Design the work table of a benchtop engraver. Datum: the middle of its top face, x to the right, y to the rear.

- It rests on two rails, each 20 mm thick and 676 mm long, centred on y = -229 and y = 250. Their tops have M6 threads at x = ±65.25, ±195.75 and ±326.25.
- Customers' clamps use DIN 508 M5 nuts for 6 mm slots (DIN 650) and must slide in from the front or rear. Two rulers are held by the same nuts at x = -310, -155, 0 and 310.
- The top must stay clear of screw heads: a 612 × 306 mm mat covers x from -302.5 and y from -242.5.
- The bridge's uprights pass at x = ±384. Its cables pass 20 mm below the top face.
- Load: 20 kg of work. Two people carry the machine, so stay under 15 kg.

Dry chips, indoors. 60 a year.

The table spans 459 mm between two rails, and only 20 mm of height is free. I mill it to 19 mm from thicker 6061 plate, 682 × 534 mm.

Seven T-slots run front to back, the way the table spans: at the rulers' positions, at x = 155, and at ±232.5. Each slot is 11 mm deep, which leaves 8 mm under it. A full-thickness rib, 32 mm wide, stays around each slot. Between the ribs the underside is relieved by 10 mm, with 12 mm corners for a stout cutter. That removes 5 kg and leaves about 12.8 kg. The bays end 14 mm short of the rails, so the seats are whole.

The ribs alone have about 7 × 16,300 mm⁴, so 200 N spread over them sags 0.03 mm.

Twelve countersunk M6 screws leave the top flush. The underside is faced and relieved first. The top is faced after that, so it is cut on a plate that has already moved.

CAD program (CadQuery, mm):

```python
"""Table."""

import cadquery as cq

CLEARANCE = {2: 2.4, 3: 3.4, 4: 4.5, 5: 5.5, 6: 6.6, 8: 9}
COUNTERSINK = 2.24  # head of an ISO 10642 screw, in diameters
TABLE_W, TABLE_D, TABLE_T, TABLE_R = 682, 534, 19, 8
SLOT_PITCH = 77.5
SLOT_X = [k * SLOT_PITCH for k in (-4, -3, -2, 0, 2, 3, 4)]
SLOT_THROAT, SLOT_W, SLOT_NECK, SLOT_DEPTH = 6, 11, 6, 11  # DIN 650 T-slot, size 6
TABLE_SCREW_X = [(k - 2.5) * 130.5 for k in range(6)]
TABLE_RIB, TABLE_BAY_Y, TABLE_BAY_DEPTH = 32, (-205, 226), 10
FRONT_RAIL_Y, REAR_RAIL_Y = -229, 250


table = cq.Workplane("XY").rect(TABLE_W, TABLE_D).extrude(-TABLE_T).edges("|Z").fillet(TABLE_R)

slots = [(x, 0) for x in SLOT_X]
throats = cq.Workplane("XY").pushPoints(slots).rect(SLOT_THROAT, TABLE_D).extrude(-SLOT_NECK)
undercuts = (
    cq.Workplane("XY", origin=(0, 0, -SLOT_DEPTH))
    .pushPoints(slots)
    .rect(SLOT_W, TABLE_D)
    .extrude(SLOT_DEPTH - SLOT_NECK)
)
table = table.cut(throats).cut(undercuts)

front, back = TABLE_BAY_Y
for left, right in zip(SLOT_X, SLOT_X[1:]):
    bay = (
        cq.Workplane("XY", origin=((left + right) / 2, (front + back) / 2, -TABLE_T))
        .rect(right - left - TABLE_RIB, back - front)
        .extrude(TABLE_BAY_DEPTH)
        .edges("|Z")
        .fillet(12)
    )
    table = table.cut(bay)

screws = [(x, y) for y in (FRONT_RAIL_Y, REAR_RAIL_Y) for x in TABLE_SCREW_X]
table = (
    table.copyWorkplane(cq.Workplane("XY"))
    .pushPoints(screws)
    .cskHole(CLEARANCE[6], COUNTERSINK * 6, 90)
)

result = table
```
